- Job: tie the two side rails of a wheeled patient lift into a stiff frame, and carry its electronics on top.
- Datum: centre of the frame, x across, y along the rails.
- Rails: 89 mm wide, flat tops, from x ±155 to ±244. Leg sockets stand on them from y ±71 outward.
- Load: each rail tries to twist about its length with up to 105 N m, when the fully raised platform is pushed sideways with 300 N under a user of 100 kg. Nothing else stops the frame from skewing.
- Electronics cover, 300 × 121 mm, centred: screws at x ±154, y −30 and 50.
- Tray screws: (−110, −50), (135, 3).
- Board screws: x −141, −63, 15 at y −43 and 49; and (70, −33), (90, −7), (110, −33), (130, −7), (70, 13), (90, 39), (110, 13), (130, 39).
- Cable clip screws: (43, 42), (−205, 6), (160, 12.75). Hand-unit clip: (228, −21).
- Dry rooms. One a year.

The cover needs 121 mm and the leg sockets leave 142 mm, so the width is 127 mm, with 7.5 mm free on each side. The length of 488 mm spans the full width of both rails and ends flush with their outer faces.

Plywood of 15 mm resists bending and skewing in one flat piece. The weakest section is a row of three countersinks: (127 − 36) × 15²/6 = 3,400 mm³, so 105 N m gives 31 MPa. Softwood plywood is good for only about 20 MPa and could break. The piece must be birch plywood, good for about 40 MPa, with its face grain along the 488 mm.

Each rail gets six 6 mm screws in two rows, 50 mm apart across the rail and 84 mm from first to last along it. That spread is what resists both twist and skew. Their heads are countersunk, so the top stays flat.

The screws for boards, tray, clips and cover get pilots 12 mm deep, which leaves 3 mm of wood below. All the work is on the top face, so a router does it in one set-up, with no jig to make for a single piece.

The model, in CadQuery:

```python
"""Crosspiece."""

import cadquery as cq

RAIL_W = 89
RAIL_GAP = 310
RAIL_X = (RAIL_GAP + RAIL_W) / 2
PLY = 15
CROSS_W = 127
CROSS_L = RAIL_GAP + 2 * RAIL_W
CROSS_HOLES = [(x, y) for x in (-25, 25) for y in (-42, 0, 42)]  # on each rail; these screws keep the frame from folding sideways
PILOT = {2.9: 2, 3.5: 2.4, 4: 2.6, 4.2: 2.8, 5: 3.3, 5.5: 3.8, 6: 4}  # drill for each screw diameter
CALL_CLIP_AT = (228, -21)
MAIN_AT = (-63, 3)
MAIN_HOLES = [(x, y) for x in (-78, 0, 78) for y in (-46, 46)]
DRIVER_AT = [(x, y) for y in (-20, 26) for x in (80, 120)]
DRIVER_HOLES = [(-10, -13), (10, 13)]
INLET_AT = (-74, 15, 90)
INLET_Y = MAIN_AT[1] + INLET_AT[1]
CORD_CLIP_AT, CORD_CLIP_D, SUPPLY_CLIP_AT, CABLE_CLIP_D, LEAD_CLIP_AT, LEAD_CLIP_D = (30, 42), 10, (-205, INLET_Y), 8, (160, 22), 2.5
CLIP_REACH = 8
TRAY_SCREWS = [(-110, -50), (135, 3)]
COVER_SCREWS = [(x, y) for x in (-154, 154) for y in (-30, 50)]
CROSS_SCREWS = [(side * RAIL_X + x, y) for side in (-1, 1) for x, y in CROSS_HOLES]
BOARD_SCREWS = [(MAIN_AT[0] + x, MAIN_AT[1] + y) for x, y in MAIN_HOLES] + [(a + x, b + y) for a, b in DRIVER_AT for x, y in DRIVER_HOLES]
CLIP_SCREWS = [(CORD_CLIP_AT[0] + CORD_CLIP_D / 2 + CLIP_REACH, CORD_CLIP_AT[1]),
               *[(x, y - d / 2 - CLIP_REACH) for (x, y), d in ((SUPPLY_CLIP_AT, CABLE_CLIP_D), (LEAD_CLIP_AT, LEAD_CLIP_D))]]
PLY_PILOT = 12  # depth
CLEAR_6 = 6.6
SINK_6 = 12

cross = (
    cq.Workplane("XY")
    .box(CROSS_L, CROSS_W, PLY, centered=(True, True, False))
    .faces(">Z").workplane(origin=(0, 0, PLY))
    .pushPoints(CROSS_SCREWS)
    .cskHole(CLEAR_6, SINK_6, 90)
    .faces(">Z").workplane(origin=(0, 0, PLY))
    .pushPoints(BOARD_SCREWS)
    .hole(PILOT[2.9], PLY_PILOT)
    .faces(">Z").workplane(origin=(0, 0, PLY))
    .pushPoints(CLIP_SCREWS + TRAY_SCREWS)
    .hole(PILOT[4.2], PLY_PILOT)
    .faces(">Z").workplane(origin=(0, 0, PLY))
    .pushPoints([*COVER_SCREWS, CALL_CLIP_AT])
    .hole(PILOT[3.5], PLY_PILOT)
)

result = cross
```
